Inside a wall-mounted motor starter, about 3 kg of switchgear sits on two rails. It is wired on the bench and then goes into the box as one unit. Design the piece that carries the rails. Coordinates are from the centre of the box's back.

1. It enters straight through a 240 × 240 mm opening.
2. It bolts to four M6 studs at (±108, ±88) mm. Spacers on the studs hold it 8 mm off the box's back, which leaves room for the nuts and ends of the rail screws.
3. Each rail takes three M5 screws at x = -100, 0 and 100 mm. The rails lie at y = 58 and y = -60 mm.
4. The box's wall screws at (±110, ±110) mm must stay in reach of a driver with the unit in place. Allow 8 mm round each centre.
5. The rails must be earthed through it.
6. Indoor air inside a sealed box; 2,000 a year.

Everything here lies in one plane, so a flat laser-cut plate does the job with no bends.

It is 234 mm square, which leaves 3 mm on each side as it goes through the opening. The studs at x = ±108 mm then sit 9 mm from the edge. Their holes are 6.6 mm, which gives the M6 studs 0.6 mm of play; the rail holes are 5.5 mm for M5.

A full square would cover the wall screws. I cut a 16 mm square out of each corner, so the nearest edge is 9 mm from a screw's centre. All corners are rounded to 5 mm.

The material is 2 mm galvanised steel. It needs no paint in a sealed box, and its bare zinc lets the rails bond to earth through their screws. The plate weighs about 0.84 kg.

The part in OpenSCAD (millimetres):

```openscad
// Mounting plate.

$fn = 96;

SIZE = 300;
HALF = SIZE / 2;
PLATE = 234;
PLATE_SHEET = 2;
STUD_HOLE = 6.6;
PLATE_STUDS = [for (x = [-108, 108], y = [-88, 88]) [x, y]];
HANDLE = [67.5, 90];
RAIL_Z = [208, HANDLE[1]];
RAIL_SCREWS = [-100, 0, 100];
RAIL_HOLES = [for (z = RAIL_Z, x = RAIL_SCREWS) [x, z - HALF]];

eps = 0.01;

function fourfold(x, y) = [[x, y], [-x, y], [-x, -y], [x, -y]];

// Rounds the outer and the inner corners of a profile.
module rounded(r) {
    offset(r = r) offset(r = -2 * r) offset(delta = r) children();
}

module hole(d, z0, z1, at) {
    for (p = at)
        translate([p[0], p[1], z0 - eps])
            cylinder(d = d, h = z1 - z0 + 2 * eps);
}

difference() {
    linear_extrude(PLATE_SHEET)
        rounded(5)
            difference() {
                square(PLATE, center = true);
                for (p = fourfold(PLATE / 2, PLATE / 2))
                    translate(p) square(32, center = true);  // clear of the wall screws
            }
    hole(STUD_HOLE, 0, PLATE_SHEET, PLATE_STUDS);
    hole(5.5, 0, PLATE_SHEET, RAIL_HOLES);
}
```
